Let the juice through and keep pips and pulp back: that is this part's job at the bottom of a press cup. The cup's bore is 96 mm. Its floor is a ledge with a 76 mm opening and a 5.5 mm inside corner radius. Fruit presses on the part with 83 kPa over the opening.

With the cup empty, the pressing plate comes down and lands with a flat ring at 39.5 mm radius. Inside that ring its underside rises as a cone, from nothing at 38 mm radius to 7 mm at 18 mm. The part is dropped in and taken out by hand, and must not go in upside down unnoticed. Acid juice, dishwashing. 30,000 a year.

Pressure decides the form. A flat, perforated 1 mm disc over this opening would reach about 270 MPa and take a set, as 304 yields near 200. So the middle is a dome, 74 mm across and 6 mm high, which carries most of the load as compression. It stays under the plate's cone.

The flat brim lies on the ledge, where the plate's ring can land on it. Outside that, a lip turns up at 45°, following the cup's corner. It centres the 94 mm disc and shows which side is up.

There are 127 holes of 2.5 mm in rings 5.5 mm apart, all within the dome. At least 3 mm of metal stays between them, three times the thickness, which is kind to the punches.

The 304 sheet is blanked, domed and pierced. Tumbling takes off the burrs, and passivation follows.

The model, in CadQuery:

```python
"""Juice filter."""

from math import cos, pi, radians, sin, sqrt, tan
import cadquery as cq

FILTER_D = 94
FILTER_T = 1
FILTER_KNEE, FILTER_KNEE_R, FILTER_LIP = 44, 4.5, 3.7  # its lip turns up at 45 degrees: it centres the filter, and shows which side is up
DOME_D, DOME_H, DOME_BLEND = 74, 6, 4  # the filters bear the pressure as domes
JUICE_HOLE, JUICE_PITCH, JUICE_RINGS = 2.5, 5.5, 6
JUICE_HOLES = [(0, 0)] + [
    (ring * JUICE_PITCH * cos(pi * i / (3 * ring)), ring * JUICE_PITCH * sin(pi * i / (3 * ring)))
    for ring in range(1, JUICE_RINGS + 1)
    for i in range(6 * ring)
]


def make_dome(up, brim, size=2 * FILTER_D / 3):
    """All that lies above the filter's underside (up = 0) or its upper face (up = FILTER_T); the lip levels off at the height brim."""
    radius, knee = (DOME_D ** 2 / 4 + DOME_H ** 2) / 2 / DOME_H, FILTER_KNEE - up * tan(radians(45 / 2))

    # The blend at the dome's foot touches the dome at (foot_x, foot_z) and the flat at blend_x
    rise = radius - DOME_H + DOME_BLEND
    blend_x = sqrt((radius + DOME_BLEND) ** 2 - rise ** 2)
    share = radius / (radius + DOME_BLEND)
    foot_x, foot_z = blend_x * share, up + DOME_H - radius + rise * share

    # The knee's blend begins and ends this far from its corner
    setback = (FILTER_KNEE_R - up) * tan(radians(45 / 2))
    bend = setback * cos(radians(45))

    return (
        cq.Workplane("XZ")
        .moveTo(0, DOME_H + up)
        .radiusArc((foot_x, foot_z), radius)
        .tangentArcPoint((blend_x, up), relative=False)
        .lineTo(knee - setback, up)
        .tangentArcPoint((knee + bend, up + bend), relative=False)
        .lineTo(knee + brim - up, brim)
        .lineTo(size, brim)
        .lineTo(size, size)
        .lineTo(0, size)
        .close()
        .revolve(360, (0, 0), (0, 1))
    )


def make_filter(openings):
    """Domed dish with an upturned lip. Origin: its seat."""
    return (
        cq.Workplane("XY")
        .circle(FILTER_D / 2)
        .extrude(2 * DOME_H)
        .intersect(make_dome(0, FILTER_LIP))
        .cut(make_dome(FILTER_T, FILTER_LIP))
        .cut(openings)
    )


holes = cq.Workplane("XY").pushPoints(JUICE_HOLES).circle(JUICE_HOLE / 2).extrude(2 * DOME_H)

result = make_filter(holes)
```
